The hand of this toy robot is a flat red gripper that only has to look the part; it carries nothing. It turns about the wrist by hand, all the way round, and stays where it is left.

From the wrist pivot as datum: a brass eyelet with a 2.0 mm body and a 3.6 mm flange holds the hand on the outer face of the forearm, and is rolled for a plate of 0.25 mm. The forearm is 10.4 mm wide with a round end about the pivot. The elbow pivot is 13 mm away, and its 3.6 mm flange stands up in the hand's own plane. So does the shoulder's cap, 13 mm beyond the elbow: it is 7 mm across, and 7.9 mm over its two lobes. The forearm folds up to 134 degrees from straight.

Fingers will touch it, so no needle points. Indoors, 60,000 a year.

A full turn is what limits this part. The elbow's flange begins 13 - 1.8 = 11.2 mm from the wrist, so no point of the claw may reach that far.

I start from a disc of 13 mm with its centre 4 mm below the pivot. A round bite of 5.4 mm, centred 8.2 mm below the pivot, opens its lower edge and leaves two curved jaws. Their tips lie at most 10.4 mm from the pivot, so the claw passes the flange with about 0.8 mm to spare.

The full turn is lost when the forearm is folded more than about 115 degrees. The wrist is then 2 x 13 x cos 57.5° = 14.0 mm from the shoulder, and the tips meet the shoulder's cap. To clear it at 134 degrees the claw could reach only 6 mm, too little to look the part, so I keep its size: the forearm must be opened a little before the hand is turned past the cap.

The tips are rounded to 0.3 mm, because the two circles would otherwise meet in sharp points.

It is 0.25 mm DC01, as the eyelet asks, with a 2.1 mm hole pierced and the outline blanked in one stroke. Tumbling takes off the burr before it is tinned and painted red.

CAD program (CadQuery, mm):

```python
"""Claw."""

import cadquery as cq

ARM_T = 0.25
PIVOT_PLAY = 0.1
CLAW_D, CLAW_DROP, JAW_D, JAW_DROP, CLAW_TIP_R = 13, 4, 5.4, 8.2, 0.3
EYELET_D = 2

jaw = cq.Workplane("XY").center(0, -JAW_DROP).circle(JAW_D / 2).extrude(ARM_T)

claw = (
    cq.Workplane("XY")
    .center(0, -CLAW_DROP)
    .circle(CLAW_D / 2)
    .extrude(ARM_T)
    .cut(jaw)
    .edges("|Z")
    .edges("<Y")
    .fillet(CLAW_TIP_R)
    .faces(">Z")
    .workplane(origin=(0, 0, 0))
    .hole(EYELET_D + PIVOT_PLAY)
)

result = claw
```
